- Holds the inner end of a 1U power supply down on the server's floor.
- Datum: the bottom edge of the supply's end wall, on its outer face, at the middle of the tab's place.
- The wall is flat galvanised steel, 0.76 thick. Air holes leave it solid from 8.15 on one side of the datum to 10.15 on the other, up to 14 high.
- The server's floor is level with the supply's underside. Its M3 thread is 5 mm out from the wall; the screw head is 5.6 across and is driven from above.
- 40 mm of floor is free beyond the wall.
- Load: an upward tug equal to the supply's whole weight, 15 N.
- Dry indoor air. One per supply, 60,000 a year.

A plain angle does this: one leg up the wall, one along the floor. I make it of the same 0.76 galvanised steel as the wall, so that two spot welds join like to like, and stamp it in a progressive die with a single bend.

The upright leg is 11 high and 17 wide, which leaves room for the electrodes. It laps 0.35 over the air holes on one side, which costs almost no air. The foot runs 14 out, with its free corners rounded to 2.

The hole is 4 mm for an M3 screw, so the supply can sit 0.5 off in any direction. The screw head starts 2.2 from the wall and the bend ends at 1.5, so the head lies flat.

Under 15 N the upright leg sees about 15 × 4.6 / (17 × 0.76² / 6) = 42 MPa in bending, far below yield.

The model, in FreeCAD:

```python
"""Tail tab."""

import math

import FreeCAD as App
import Part
from FreeCAD import Vector

T = 0.76
R = T  # inside bend radius
TAIL_W = 17
TAIL_L = 14
TAIL_R = 2
TAIL_HOLE = 4
TAIL_HOLE_X = 5
TAIL_H = 11  # the leg that is spot-welded to the wall


def angle(long, high, t, r):
    """Section of a bent strip: its outer corner lies at the origin, its legs along x and z."""
    c = r + t
    inner = c - r * math.sqrt(0.5)
    outer = c - c * math.sqrt(0.5)
    legs = Part.makePolygon(
        [Vector(c, 0, 0), Vector(long, 0, 0), Vector(long, 0, t), Vector(c, 0, t)]
    ).Edges
    legs.append(Part.Arc(Vector(c, 0, t), Vector(inner, 0, inner), Vector(t, 0, c)).toShape())
    legs += Part.makePolygon(
        [Vector(t, 0, c), Vector(t, 0, high), Vector(0, 0, high), Vector(0, 0, c)]
    ).Edges
    legs.append(Part.Arc(Vector(0, 0, c), Vector(outer, 0, outer), Vector(c, 0, 0)).toShape())
    return Part.Face(Part.Wire(legs))


section = angle(TAIL_L, TAIL_H, T, R).translated(Vector(0, -TAIL_W / 2, 0))
tab = section.extrude(Vector(0, TAIL_W, 0))

corners = [
    e
    for e in tab.Edges
    if all(abs(v.X - TAIL_L) < 1e-6 for v in e.Vertexes)
    and abs(e.Vertexes[0].Y - e.Vertexes[-1].Y) < 1e-6
]
tab = tab.makeFillet(TAIL_R, corners)
tab = tab.cut(Part.makeCylinder(TAIL_HOLE / 2, T + 2, Vector(TAIL_HOLE_X, 0, -1)))

result = tab
Part.show(result)
```
